Please design the link between a ball nut and the focusing slide that it lifts. The datum is the upright screw's axis, with heights from the upper face of the nut's flange.

The nut's body is 22 mm in diameter and rises 30 mm from the flange. Two M4 screws come up through the flange, 14.5 mm to either side of the axis. A buffer meets the nut's top, and nothing may stand above it. The slide's flat rear face is 13 mm in front of the axis, and the slide can be drilled to suit. A fixed plate lies 15 mm behind the axis. Rail blocks leave 25 mm on each side.

The screw lifts with up to 350 N. Nut and slide must be able to settle in line before they are tightened. Volume is 12 a year.

The gaps decide the block: 46 mm wide leaves 2 mm to each rail block, 26.5 deep leaves 1 mm to the fixed plate and 0.5 mm to the slide, and 30 high ends level with the nut. It is milled from 6061 in two set-ups, with the cross holes tapped in a jig.

A 22 mm bore runs right through and guides the nut over its full length. Two M4 threads from below, 10 deep, hold the flange.

Two M5 threads in the front face take the slide. They sit 17 mm off the axis, which leaves 3.5 mm of wall to the bore, and at 21 mm height, above the ends of the M4 holes.

There are no dowels. The slide gets clearance holes, so the housing finds the screw's line first, sideways and in height; clamping friction then carries the 350 N.

Fore and aft the clearance holes give no play: the bore holds the nut, and with a front face 13 mm from the axis the M5 screws would pull any error there into the ball screw. So the front face stands 12.5 mm from the axis. The gap to the slide, nominally 0.5 mm, is measured with the nut free on its screw, and filled at both M5 screws before they are tightened, with slotted shims slid in from above. They are 10 mm wide and bear beside the bore, whose front wall is only 1.5 mm thick.

The model, in CadQuery:

```python
"""Z nut housing. y = 0 is the fixed plate's face, so the screw's axis stands at y = -15; the slide lies toward -y."""

import cadquery as cq

PITCH = {2: 0.4, 2.5: 0.45, 3: 0.5, 4: 0.7, 5: 0.8, 6: 1, 8: 1.25, 12: 1.75, 16: 2, 24: 3}
BREAK = 0.4  # broken edges and lead-ins
Z_AXIS = -15
Z_NUT = (46, 26.5, 30)
Z_NUT_SHIM = 0.5  # gap to the slide; shims, chosen to suit, fill it at the M5 screws
Z_NUT_BOLT = 14.5
Z_NUT_SIDE = (17, 21)


def tap(plane, points, m, depth):
    """Blind thread, with three pitches of core hole behind it."""
    core = round(m - PITCH[m] + 0.01, 1)
    thread = plane.pushPoints(points).circle(m / 2).extrude(depth)
    return plane.pushPoints(points).circle(core / 2).extrude(depth + 3 * PITCH[m]).union(thread)


Z_NUT_BOLTS = [(s * Z_NUT_SIDE[0], Z_NUT_SIDE[1]) for s in (-1, 1)]
Z_BACK = -28  # of the slide


def make_z_nut_housing():
    w, deep, h = Z_NUT
    front = Z_BACK + Z_NUT_SHIM
    bottom = cq.Workplane("XY")
    face = cq.Workplane("ZX", origin=(0, front, 0))
    return (
        cq.Workplane("XY", origin=(0, front, 0))
        .box(w, deep, h, centered=(True, False, False))
        # A bore that fits, with its lead-in.
        .faces("<Z").workplane(origin=(0, Z_AXIS, 0)).hole(22)
        .faces("<Z").edges("%CIRCLE").chamfer(BREAK)
        .cut(tap(bottom, [(s * Z_NUT_BOLT, Z_AXIS) for s in (-1, 1)], 4, 10))
        .cut(tap(face, [(z, x) for x, z in Z_NUT_BOLTS], 5, 11))
    )


result = make_z_nut_housing()
```
